The lower body of a delivery robot is two plastic shells that meet at mid-length, just outside the drive wheels. This part gives their screws something to hold on one side. The same part must serve the other side, turned half round.

Positions in mm: x from the robot's middle, y from the axle, z from the floor.
- Shells' inside face: leaning inward, from x 204.9 at z 63 to 200.6 at z 204. One M4 screw comes through it at each of these heights, at y 6.5. Toward both ends of the robot the face also closes in by 1.2°, so at y ±84 it is 1.6 mm further in.
- Tyre: outer side at x 195, diameter 165, axle at z 82.5; it travels 15 down and 25 up.
- Frame plate: top face at z 183, M4 threads at x 178, y ±74. It is cut away for the wheel between y −64 and 50.
- Load: its share of the shells' weight, about 15 N; kicks are caught elsewhere.
- 4,000 a year.

Everything has to fit between a moving tyre and a leaning wall. I use 2 mm galvanised sheet, laser-cut, and give it the wall's lean, 2 mm inside it at the screws. The wall closes in toward the robot's ends, which leaves only 0.4 mm at the sheet's outer edges, y ±84; neither part moves there. At the top of the wheel's travel it still clears the tyre's side by about 2 mm.

The frame plate is cut away in the middle, so the part reaches round the opening. Just below the frame plate the sheet is 168 mm wide, and from there it tapers down past the wheel to 34 mm at its lower end, below the lower screw. A 34 mm wide tongue rises from its middle to the upper screw. Two tabs at y ±74 bend inward onto the plate and take its M4 screws.

Sheet of 2 mm is too thin for a good M4 thread. The screw places therefore get 7.1 mm holes for pressed-in threaded standoffs, which also bridge the gap to the shell. The screws sit 6.5 mm off the axle line. Each hole is therefore repeated at −6.5 mm, and one part serves both sides.

CAD program (CadQuery, mm):

```python
"""Shell bracket. Hangs outside a wheel and takes the shells' screws. Its holes are paired, so that it fits either side."""

import math
import cadquery as cq

LENGTH = 490
WIDTH = 420
CABINET_L = 474
WALL = 3
SKIRT_Z = 30
SILL_Z = 262
BEAD = 1
BASE_L, BASE_W = LENGTH - 2 * BEAD, WIDTH - 2 * BEAD
FLARE, BARREL = (BASE_L - CABINET_L) / 2, 1.2
LEAN = math.degrees(math.atan(FLARE / (SILL_Z - SKIRT_Z)))
SHELL_SCREW_Y, SHELL_SCREW_Z = 6.5, (63, 204)
TOP_Z = 178
TOP_T = 5
NECK_Z = TOP_Z + TOP_T
BRACKET_T, BRACKET_GAP, BRACKET_SCREWS = 2, 2, [(178, -74), (178, 74)]
BACK = (0, 1, 0)
CLEAR = {3: 3.4, 4: 4.5, 5: 5.5, 6: 6.6, 8: 9}  # ISO 273, medium
STANDOFF_HOLE = {3: 4.2, 4: 7.1}


def slope(degrees):
    return math.tan(math.radians(degrees))


def side_x(y, z):
    """Half the width of the base's outside."""
    return BASE_W / 2 - abs(y) * slope(BARREL) - (z - SKIRT_Z) * slope(LEAN)


def shell_screw_seat(z):
    """On the shells' outside, square to the leaning wall."""
    return cq.Plane((side_x(SHELL_SCREW_Y, z), 0, z), BACK, (1, 0, slope(LEAN)))


def bracket_x(z):
    return side_x(SHELL_SCREW_Y, z) - WALL - BRACKET_GAP


def inside_x(z):
    """The inner face of the leaning sheet."""
    return bracket_x(z) - BRACKET_T / math.cos(math.radians(LEAN))


BRACKET_FACE = cq.Plane((bracket_x(NECK_Z + BRACKET_T), 0, NECK_Z + BRACKET_T), BACK, (1, 0, slope(LEAN)))

low, high, tab = SHELL_SCREW_Z[0] - 10, SHELL_SCREW_Z[1] + 10, NECK_Z + BRACKET_T
(screw_x, _), (_, screw_y) = BRACKET_SCREWS
half = [(17, low - tab), (screw_y + 10, -35), (screw_y + 10, -10), (17, -10), (17, high - tab)]
face = (
    cq.Sketch()
    .polygon(half + [(-u, v) for u, v in half[::-1]] + half[:1])
    .vertices("<Y or >Y")
    .fillet(5)
    .reset()
    .vertices(cq.selectors.BoxSelector((-18, -11, -1), (18, -9, 1)))
    .fillet(3)
    .reset()
)
bracket = cq.Workplane(BRACKET_FACE).placeSketch(face).extrude(-BRACKET_T)

# Bent tabs; the inside radius is one thickness.
section = [
    (bracket_x(tab - 15), tab - 15),
    (bracket_x(tab), tab),
    (screw_x - 9, tab),
    (screw_x - 9, NECK_Z),
    (inside_x(NECK_Z), NECK_Z),
    (inside_x(tab - 15), tab - 15),
]
for y in (-screw_y, screw_y):
    flange = (
        cq.Workplane("XZ", origin=(0, y, 0))
        .polyline(section)
        .close()
        .extrude(10, both=True)
        .edges(cq.selectors.NearestToPointSelector((inside_x(NECK_Z), y, NECK_Z)))
        .fillet(BRACKET_T)
        .edges(cq.selectors.NearestToPointSelector((bracket_x(tab), y, tab)))
        .fillet(2 * BRACKET_T)
    )
    bracket = bracket.union(flange)

bracket = bracket.cut(
    cq.Workplane("XY", origin=(0, 0, tab)).pushPoints(BRACKET_SCREWS).circle(CLEAR[4] / 2).extrude(4, both=True)
)
for z in SHELL_SCREW_Z:
    bracket = bracket.cut(
        cq.Workplane(shell_screw_seat(z))
        .pushPoints([(-SHELL_SCREW_Y, 0), (SHELL_SCREW_Y, 0)])
        .circle(STANDOFF_HOLE[4] / 2)
        .extrude(10, both=True)
    )

result = bracket
```
